In the bucket linkage of a toy excavator, a pair of swinging links guides the end of a coupler. Each link turns at one end on a 2 mm steel pin through the arm, and at the other end carries a square wooden tenon, 2.5 mm on a side and 2.75 mm long, that turns in it. The two axes are parallel and 21.5 mm apart. The arm's outer faces are 19.5 mm apart and the links run just outside them, 20 mm apart; collars on the pin start 12.5 mm from the arm's centre plane. With a full push on the control each link carries up to 4 N along its length. The joints run dry. 40,000 links are needed a year.

At 4 N the pin presses on the wood with only 4/(2 x 2.5) = 0.8 MPa, so bare holes in 2.5 mm plywood can serve as bearings. That thickness also fills the space between arm and collar, less the running play. The links are laser cut.

The pin's hole is 2.2 mm. A 2.5 mm square measures 3.54 mm over its corners, so the tenon gets a 3.8 mm hole and turns on those corners. The bigger hole needs the bigger end: the head has a radius of 6.5 mm and the foot 4.5 mm, which leaves 4.6 and 3.4 mm of wood round the holes.

Hollow arcs of 20 mm radius join the two ends. The waist is 6 mm wide at its narrowest, where 4 N makes under 0.3 MPa.

The part in FreeCAD (millimetres):

```python
"""Rocker."""

import math
import FreeCAD as App
import Part
from FreeCAD import Vector

T = 2.5                     # basswood plywood
TENON_HOLE = 3.8            # a square tenon of T x T turns in it
PIN_HOLE = 2.2
ROCKER_L = 21.5
ROCKER_FOOT_R = 4.5
ROCKER_HEAD_R = 6.5
WAIST_R = 20


def polar(length, angle):
    a = math.radians(angle)
    return Vector(length * math.cos(a), length * math.sin(a), 0)


def heading(v):
    return math.degrees(math.atan2(v.y, v.x))


def meet(a, ra, b, rb):
    """The point ra from a and rb from b, on the left of the line from a to b."""
    d = (b - a).Length
    return a + polar(ra, heading(b - a) + math.degrees(math.acos((ra**2 + d**2 - rb**2) / (2 * ra * d))))


def waist(a, ra, b, rb, radius):
    """Three points of the hollow arc that joins two round ends, on the left from a to b."""
    centre = meet(a, ra + radius, b, rb + radius)
    start, end = ((p - centre).normalize() for p in (a, b))
    return [centre + way * radius for way in (start, (start + end).normalize(), end)]


foot, head = Vector(0, 0, 0), Vector(ROCKER_L, 0, 0)
upper = waist(foot, ROCKER_FOOT_R, head, ROCKER_HEAD_R, WAIST_R)
lower = waist(head, ROCKER_HEAD_R, foot, ROCKER_FOOT_R, WAIST_R)
outline = Part.Wire([
    Part.Arc(*lower[::-1]).toShape(),
    Part.Arc(lower[0], Vector(ROCKER_L + ROCKER_HEAD_R, 0, 0), upper[2]).toShape(),
    Part.Arc(*upper[::-1]).toShape(),
    Part.Arc(upper[0], Vector(-ROCKER_FOOT_R, 0, 0), lower[2]).toShape(),
])
rocker = Part.Face(outline).extrude(Vector(0, 0, T))
rocker = rocker.cut(Part.makeCylinder(PIN_HOLE / 2, T, foot))
rocker = rocker.cut(Part.makeCylinder(TENON_HOLE / 2, T, head))

result = rocker
Part.show(result)
```
